Patch cords in a 2U rack duct need hiding behind a front that swings up or down, at least 90 degrees, on either long edge. Measured from its centre, the hinge axes are 33 mm above and below and 7 mm behind its inner face; finger shafts 4.1 mm outside each axis can serve as the stop. Four plastic clips 22.5 mm wide slide over the long edges, at x = ±133.35 mm on the upper and ±88.9 mm on the lower. Their slots are 2.4 mm wide and bottom 39.2 mm from the centre line, and their front legs end at 42 mm. Each has a barb on its front leg, 6 mm wide, lying 22.35 to 25.75 mm from the centre line. A name badge goes on the front with 2.1 mm pegs at 12 mm above and below centre and 2.9 mm screws 21 mm to either side. The duct is 441.5 mm wide and the rack space 88.9 mm high. Indoor use, 12,000 a year.

The clips' 2.4 mm slots suit 2 mm steel with about 0.07 mm of powder on each face. A flat DC01 sheet needs no bends, so a compound die pierces and blanks it in one stroke, with the burr toward the inside. Brushing and powder coating follow.

It measures 440 x 84 mm, within both the duct's width and the rack space. Its edges stand 9 mm beyond the hinge axes, and at about 106 degrees the edge meets the finger shafts and stops the swing.

Notches 24 mm wide and 3 mm deep take the clips. They hold each one sideways with 0.75 mm of play at either side and let its front leg end flush with the edge. Slots of 8 x 4 mm, centred 24 mm from the centre line, catch the barbs with room all round. Holes of 2.5 mm take the badge's pegs and 3.4 mm ones clear its screws. The outer corners are rounded to 5 mm.

The part in OpenSCAD (millimetres):

```openscad
// Cover.

$fn = 96;

SHEET = 2;
PUNCH_R = 1;
DUCT_W = 440;
PITCH = 44.45;
COVER_H = 84;
COVER_R = 5;
NOTCH_W = 24;  // the clips hide their depth
NOTCH_DEPTH = 3;
NOTCH_R = 1;
UPPER_CLIP_X = 3 * PITCH;
LOWER_CLIP_X = 2 * PITCH;
KEEP_W = 8;  // slots for the clips' barbs
KEEP_H = 4;
KEEP_Z = 24;
BOSS_SPAN = 42;
PEG_SPAN = 24;
SCREW_HOLE_D = 3.4;  // in the cover
PEG_HOLE_D = 2.5;
CLIP_PLACES = [[-UPPER_CLIP_X, 1], [UPPER_CLIP_X, 1], [-LOWER_CLIP_X, -1], [LOWER_CLIP_X, -1]];
BOSSES = [[-BOSS_SPAN / 2, 0], [BOSS_SPAN / 2, 0]];
PEGS = [[0, -PEG_SPAN / 2], [0, PEG_SPAN / 2]];
eps = 0.01;

module rounded_rect(size, r) {
    offset(r = r) offset(delta = -r) square(size, center = true);
}

module keeps() {
    for (p = CLIP_PLACES)
        translate([p[0], p[1] * KEEP_Z]) rounded_rect([KEEP_W, KEEP_H], PUNCH_R);
}

// Opens towards +y, with its mouth on the x axis
module notch() {
    mouth_x = NOTCH_W / 2 + NOTCH_R;

    rounded_rect([NOTCH_W, 2 * NOTCH_DEPTH], NOTCH_R);
    // rounded corners of the mouth
    difference() {
        translate([-mouth_x, -NOTCH_R]) square([2 * mouth_x, NOTCH_R + eps]);
        for (x = [-mouth_x, mouth_x])
            translate([x, -NOTCH_R]) circle(r = NOTCH_R);
    }
}

module cover() {
    rotate([90, 0, 0])
        linear_extrude(SHEET)
            difference() {
                rounded_rect([DUCT_W, COVER_H], COVER_R);
                for (p = CLIP_PLACES)
                    translate([p[0], p[1] * COVER_H / 2])
                        rotate(p[1] > 0 ? 0 : 180) notch();
                keeps();
                for (p = BOSSES) translate(p) circle(d = SCREW_HOLE_D);
                for (p = PEGS) translate(p) circle(d = PEG_HOLE_D);
            }
}

cover();
```
